Needed 600 times a year, this removable pin joins a balancing cylinder's rod eye to a fork on a robot's link arm and takes 39.3 kN across its axis while the arm swings. From the fork's outer face, where there is a 76 mm spot face with four M6 threads on 57 mm, the 35 H7 bore runs through a 28 mm cheek, a 50 mm gap and 34 mm of the far cheek; the eye's 38 mm wide bearing sits in the gap, centred 53 mm in, on two slip-fit spacers. Grease has to reach the bearing's middle from outside, on the side that carries no load.

It must slide in and out for repair, yet not wear where the spacers can creep on it. So it is turned from 16MnCr5, case-hardened and ground to 34.96 mm, a slip fit in the 35 mm bores. The shank is 110 mm long, 2 mm short of the bore's floor.

A 72 mm head, 5 mm thick, takes the four M6 screws, which stop the pin from turning or walking out. If the cheeks carry it 7 mm behind their inner edges, the bending moment is 19.65 kN × 22.5 mm = 442 N m, which gives about 105 MPa, and more right at the grease hole.

Grease enters at an M8 × 1 nipple thread in the head and runs down a 7 mm hole. A 3 mm cross hole lets it out 53 mm in, between the two spacers. It opens on the unloaded side, where the pin's play leaves the grease a way out.

The model, in CadQuery:

```python
"""Eye pin."""

import cadquery as cq

CLEAR = {3: 3.4, 4: 4.5, 5: 5.5, 6: 6.6, 8: 9, 10: 11, 12: 13.5, 16: 17.5, 24: 26}  # ISO 273 medium
LEAD = 0.8  # lead-in chamfer
PLAY = 0.04  # comes off each spigot and pin that slips into an H7 bore
BALANCE_Y = -255
EYE_PIN_D = 35
EYE_PIN_SEAT, EYE_PIN_L, EYE_PIN_HEAD = -308, 110, 72

EYE_GREASE_Z = EYE_PIN_SEAT - BALANCE_Y

pin = cq.Workplane("XY").circle((EYE_PIN_D - PLAY) / 2).extrude(-EYE_PIN_L).faces("<Z").edges().chamfer(LEAD)
head = (
    cq.Workplane("XY").circle(EYE_PIN_HEAD / 2).extrude(5)
    .faces("<Z or >Z").edges().chamfer(LEAD)
)
holes = cq.Workplane("XY").polarArray(57 / 2, 45, 360, 4).circle(CLEAR[6] / 2).extrude(5)

# For a nipple DIN 71412 M8 x 1.
grease_way = (
    cq.Workplane("XZ")
    .polyline([
        (0, 5), (4, 5), (4, -3), (3.5, -3),
        (3.5, EYE_GREASE_Z - 2), (0, EYE_GREASE_Z - 2 - 0.6 * 3.5),
    ])
    .close()
    .revolve(360, (0, 0), (0, 1))
)
# out on the unloaded side
outlet = cq.Workplane("XZ", origin=(0, EYE_PIN_D / 2, EYE_GREASE_Z)).circle(3 / 2).extrude(EYE_PIN_D / 2)

result = pin.union(head).cut(holes).cut(grease_way).cut(outlet)
```
